- The user's load is screwed to this part, which turns by 7.5 mrad on the hub of a piezo stage.
- Datum: the hub's flat seat, at the axis.
- Hub: reamed centre hole, 4 mm; two M2.5 threads at X ±4.5 mm, 6 mm deep; four blind holes, 3.5 mm wide and 6 mm deep, on a 10 mm square, which take the tips of long load screws.
- Load: four M3 screws on the same 10 mm square; 100 g centred, and 10 N sideways at any one screw.
- Fixed cover: inner edge 20 mm in diameter from Z 1.0 to 1.8, then 26.5 mm up to Z 2.5. Nothing may touch it, and chips must not fall through the gap.
- Top at Z 6 at most, above the cover.
- Dry air, beside optics. Yearly: 300.

Low mass on the hub keeps the resonance up, so the part is aluminium, 7075-T6 for the sake of its small threads. It is round but for its holes: turned, faced on both sides, then drilled and tapped on the mill and clear anodised.

A spigot of 3.97 mm centres it in the 4 mm hole within 0.015 mm. Above the seat a 19 mm core passes the cover's inner edge with 0.5 mm all round. At 2.2 mm height it widens to a 25 mm rim, which hangs over that edge with 0.4 mm below it, so chips meet the cover and not the gap.

The top is at 4 mm, which gives the M3 threads almost eight turns and stands 1.5 mm above the cover. Two counterbores, 5 mm wide and 2.8 mm deep, sink the M2.5 heads below the load's face. About 1 mm of metal remains between them and the load threads. A 10 N push gives only 71 N mm, which the two screws hold easily.

CAD program (CadQuery, mm):

```python
"""Platform."""

import cadquery as cq

EDGE = 0.2
M3 = (3, 0.5, 2.5)
PLATFORM_D = 25
PLATFORM_T = 4
PLATFORM_EDGE = 0.3
STEP_D, STEP_H = 19, 2.2  # outside this the underside is stepped up, over the cover's lip
SPIGOT_D, SPIGOT_PLAY, SPIGOT_L = 4, 0.03, 2  # centres the platform in the hub's reamed hole
LOAD_PITCH = 10  # four M3 on a square
FIX_PITCH = 9
FIX_D = 2.7
FIX_BORE = 5
FIX_DEPTH = 2.8

step = cq.Workplane("XY").circle(STEP_D / 2).extrude(STEP_H)
spigot = (
    cq.Workplane("XY")
    .circle((SPIGOT_D - SPIGOT_PLAY) / 2)
    .extrude(-SPIGOT_L)
    .faces("<Z")
    .edges()
    .chamfer(PLATFORM_EDGE)
)

platform = (
    cq.Workplane("XY", origin=(0, 0, STEP_H))
    .circle(PLATFORM_D / 2)
    .extrude(PLATFORM_T - STEP_H)
    .edges("%CIRCLE")
    .chamfer(PLATFORM_EDGE)
    .union(step)
    .union(spigot)
)

platform = (
    platform.faces(">Z")
    .workplane(origin=(0, 0, PLATFORM_T))
    .pushPoints([(-FIX_PITCH / 2, 0), (FIX_PITCH / 2, 0)])
    .cboreHole(FIX_D, FIX_BORE, FIX_DEPTH)
    .rarray(LOAD_PITCH, LOAD_PITCH, 2, 2)
    .hole(M3[0])
)

result = (
    platform.faces(">Z")
    .edges("%CIRCLE")
    .filter(lambda e: e.radius() < STEP_D / 2)
    .chamfer(EDGE)
)
```
